The upright of a desk lamp carries the whole arm and hides two wires. Heights are from its lower end.

- Lower end: a steel pivot block, 15.9 mm square and 12 long, with its face level with the end. A land 11.5 from that face must meet a stop. Two screws, M2.5, enter from opposite sides at height 6.5, and the joint must come apart for service.
- Upper end: a cast shoulder, 18 mm square outside, sits at height 192 with a tang 15.85 square and 13 long. The tang is bonded, with one M2.5 screw at height 185.5, a quarter turn from the others.
- Worst bending: 7.5 N m. Worst twist: 5.3 N m.
- Inside, loose coils of wire about 12 mm across need room.
- Visible and often gripped.
- 5,000 a year.

A straight hollow upright with square plugs at both ends calls for square tube. 6061-T6 is light and stiff, and needs only sawing, broaching, chamfering and drilling before it is painted.

The outside is 18 mm, flush with the shoulder, with 1.2 mm walls. Stock tube is not accurate enough inside for the plugs, so both ends are broached to 16 mm, which leaves 1.0 mm of wall. There, less the screw holes, the bending stress is 7,500 N mm / 300 mm³ = 25 MPa, so strength does not set the wall.

The lower seat ends at 11.5 mm, and its step stops the block. Its mouth has a 0.3 mm chamfer to lead the block in. The upper seat is 14 mm deep, so the 13 mm tang never bottoms and the casting sits on the tube's end. Three 2.8 mm holes pass the screws. Paint covers the outside.

The part in CadQuery (millimetres):

```python
"""Post."""

from math import cos, radians, sin
import cadquery as cq

TUBE, TUBE_CORNER = 18, 2
TUBE_WALL, TUBE_BORE, TUBE_SEAT_L = 1.2, 16, 14  # both ends are broached to the bore
TUBE_LEAD = 0.3  # chamfer of a mouth that takes a block
POST_L = 192
TUBE_SCREW_AT, TUBE_HOLE_D = 6.5, 2.8  # M2.5, from a tube's end
BLOCK_L = 12
BLOCK_LEAD = 0.5
POST_HOLES = ((TUBE_SCREW_AT, 0), (TUBE_SCREW_AT, 180), (POST_L - TUBE_SCREW_AT, 90))
POST_SEAT = BLOCK_L - BLOCK_LEAD


def polar(radius, degrees):
    return radius * cos(radians(degrees)), radius * sin(radians(degrees))


def rounded_bar(size, corner, length, z=0):
    """A square bar with rounded corners that stands at a height."""
    return (
        cq.Workplane("XY", origin=(0, 0, z))
        .rect(size, size)
        .extrude(length)
        .edges("|Z")
        .fillet(corner)
    )


def cross_hole(d, at, bearing, depth):
    """A level hole that starts at a point and runs along the bearing."""
    plane = cq.Plane(origin=at, normal=(*polar(1, bearing), 0))
    return cq.Workplane(plane).circle(d / 2).extrude(depth)


bore_corner = TUBE_CORNER - TUBE_WALL

tube = (
    rounded_bar(TUBE, TUBE_CORNER, POST_L)
    .cut(rounded_bar(TUBE - 2 * TUBE_WALL, bore_corner, POST_L))
    .cut(rounded_bar(TUBE_BORE, bore_corner, POST_SEAT))
    .cut(rounded_bar(TUBE_BORE, bore_corner, TUBE_SEAT_L, POST_L - TUBE_SEAT_L))
)

mouth = tube.faces("<Z").val().innerWires()[0]
tube = tube.newObject(mouth.Edges()).chamfer(TUBE_LEAD)

for z, bearing in POST_HOLES:
    tube = tube.cut(cross_hole(TUBE_HOLE_D, (0, 0, z), bearing, TUBE))

result = tube
```
